A small toy aircraft has a battery bay in its belly, and this door closes it. Heights and distances count from the hinge axis, aft and up, in mm.

- Hinge: a loose pin 1.5 across and 20 long, in two lugs whose inner faces stand 16 apart.
- Bay rim: 0.5 up; 28.3 wide outside, 26.8 inside, its opening from 3 to 58.2 aft.
- Both side walls have finger notches, 4.4 high and running from 4.1 to 54.9 aft at the rim; their ends slope, to 6.7 and 40.9 aft at the top. The door must fill them.
- The cell lies 2.0 up. A foam pad of 16 x 8, centred 24.8 aft, presses on it, and the cell needs cooling air.
- A spring latch has a barb 6 wide, its tip 60.7 aft and its catching face 1.9 down.
- Open, the door leans on an edge about 15 from the hinge, straight over the middle 10; a child may push its free end with 5 N.
- 100,000 a year.

A flat plate would do for the cell's weight, but a child will lever the open door over its stop. With the push 61.5 mm from the hinge and the stop at 15 mm, the hinge sees 5 × 46.5 / 15 = 15.5 N. The door is therefore 1.8 mm thick at the hinge and thins to 1 mm behind it.

Two flanges, 4.2 mm high, run along the sides. They fill the finger notches and stiffen the thin plate. Two knuckles, each 4 mm long and bored 1.7 mm, turn freely on the pin between the lugs. At the other end a tongue 7 mm wide reaches 0.8 mm over the barb, with 0.25 mm of play in height.

Vent slots of 9 x 2 mm lie before and behind the foam pad and leave its seat whole. Only one row, 7.9 mm aft, lies before the pad, because the open door meets its stop at 15 mm. With more rows at the same pitch, 11.7, 15.5 and 19.3 mm aft, the stop's 5 + 15.5 = 20.5 N would fall on the 2.5 mm web between two slots. The strips before and behind the middle one of these rows, 1.8 x 1 mm and 9 mm long, would see 20.5 / 4 × 4.5 / 0.3 = 77 MPa, and ABS yields at about 40; the next strips would take a share, but too little to trust. Without these rows the cell has 16 slots for its air, two before the pad and 14 behind it. The plate is whole over 20.8 mm round the stop, and sees about 10.25 × 10.6 / 3.5 = 31 MPa even if the flanges do not hold its sides from turning. The door is injection moulded in ABS, parted through the hinge axis, with two side pins for the knuckle holes.

CAD program (build123d, mm):

```python
"""Battery door, shut. y runs aft and z up; the hinge axis lies at y = -17.1, z = -14.5."""

import math
from functools import cache
from build123d import *

WALL = 0.9
ROUND = WALL / 2
BAY_W, BAY_FRONT, BAY_REAR, BAY_RIM, BAY_CORNERS = 26.6, -14, 41, -14, (1, 3)
HINGE_Y, HINGE_Z, HINGE_R, HINGE_PIN_D, HINGE_PIN_L = -17.1, -14.5, 1.8, 1.5, 20
KNUCKLE_X, KNUCKLE_L = 5.6, 4
DOOR_T = 1
HEEL_T, HEEL_END, HEEL_RUN = 1.8, BAY_FRONT + 1.5, 6  # the door is thicker at its hinge, for when it is forced against its stop
DOOR_FLANGE, FLANGE_ENDS = 4.2, (BAY_FRONT + 1.3, BAY_REAR - 3.5)  # stiffen the door, and fill the finger notches in the bay's sides
LATCH_Y = BAY_REAR + 3.8
BARB_W = 6
CATCH_Z = -16.4
LATCH_PLAY = 0.4


def slope(degrees):
    return math.tan(math.radians(degrees))


def both_sides(x, y, angle=0):
    return [Pos(x, y) * Rot(0, 0, angle), Pos(-x, y) * Rot(0, 0, -angle)]


def fin(length, width, root, end, draft=0.6):
    """A rib or slot about the z axis, length x width at its end and larger toward its root."""
    high = abs(end - root)
    foot = Face.make_rect(length + 2 * high * slope(draft), width + 2 * high * slope(draft))
    return Solid.extrude_taper(foot, (0, 0, high), draft).transform_shape(Plane((0, 0, root), x_dir=(1, 0, 0), z_dir=(0, 0, end - root)).reverse_transform)


def bay_plan(grow):
    with BuildSketch() as plan:
        with Locations((0, (BAY_FRONT + BAY_REAR) / 2)):
            Rectangle(BAY_W + 2 * grow, BAY_REAR - BAY_FRONT + 2 * grow)
        for end, radius in zip((0, -1), BAY_CORNERS):
            fillet(plan.vertices().group_by(Axis.Y)[end], radius + grow)
    return plan.face()


def bay_block(root_grow, rim_grow, root, rim):
    return Solid.make_loft([bay_plan(grow).outer_wire().moved(Pos(0, 0, z)) for grow, z in ((root_grow, root), (rim_grow, rim))], ruled=True)


def finger_notch(grow=0):
    """The side view of a door flange, drawn across the bay."""
    front, rear = FLANGE_ENDS
    corners = [(front - grow, 0), (rear + grow, 0), (rear + grow - 14, DOOR_FLANGE + grow), (front - grow + 2.5, DOOR_FLANGE + grow)]
    return Solid.extrude(Face(Wire.make_polygon([(-BAY_W, y, BAY_RIM + up) for y, up in corners])), (2 * BAY_W, 0, 0))


@cache
def make_battery_door():
    with BuildPart() as door:
        add(bay_block(WALL, WALL - 0.09, BAY_RIM, BAY_RIM - HEEL_T))
        with BuildSketch(Plane.YZ):
            heel, plate = BAY_RIM - HEEL_T, BAY_RIM - DOOR_T
            Polygon((HEEL_END, heel), (LATCH_Y, heel), (LATCH_Y, plate), (HEEL_END + HEEL_RUN, plate), align=None)
        extrude(amount=BAY_W, both=True, mode=Mode.SUBTRACT)
        with BuildPart(mode=Mode.PRIVATE) as flanges:
            with BuildSketch(Plane.XZ.offset(-BAY_REAR)) as channel:
                inner, outer, lean = BAY_W / 2 - 0.2, BAY_W / 2 + WALL, DOOR_FLANGE * slope(0.6)
                with Locations((0, BAY_RIM)):
                    Polygon((0, 0), (0, -DOOR_T / 2), (outer, -DOOR_T / 2), (outer, 0), (outer - lean, DOOR_FLANGE), (inner + lean, DOOR_FLANGE), (inner, 0), align=None)
                fillet(channel.vertices().sort_by_distance((inner, BAY_RIM))[0], ROUND)
            extrude(amount=BAY_REAR - BAY_FRONT)
            mirror(about=Plane.YZ)
            add(finger_notch(), mode=Mode.INTERSECT)
        add(flanges.part)
        with Locations((0, LATCH_Y - LATCH_PLAY - 2.5)):  # the tongue that the latch catches
            add(fin(BARB_W + 1, 5, BAY_RIM, CATCH_Z + 0.25))
        with Locations(*both_sides(KNUCKLE_X, 0)):  # knuckles
            with Locations(Pos(0, HINGE_Y, HINGE_Z) * Rot(0, 90, 0)):
                Cylinder(HINGE_R, KNUCKLE_L)
            with Locations((0, HINGE_Y + 1.5, BAY_RIM - HEEL_T / 2)):
                Box(KNUCKLE_L, 3, HEEL_T)
        with Locations(Pos(0, HINGE_Y, HINGE_Z) * Rot(0, 90, 0)):
            Cylinder(HINGE_PIN_D / 2 + 0.1, HINGE_PIN_L, mode=Mode.SUBTRACT)
        with BuildSketch(Plane.XY.offset(BAY_RIM)):
            for y, rows in ((-9.2, 1), (25, 7)):  # vents, before and behind the pad; the plate is whole where the open door meets its stop
                with Locations((0, y)):
                    with GridLocations(11.5, 3.8, 2, rows):
                        SlotOverall(9, 2)
        extrude(amount=-HEEL_T, mode=Mode.SUBTRACT)
    return door.part


result = make_battery_door()
```
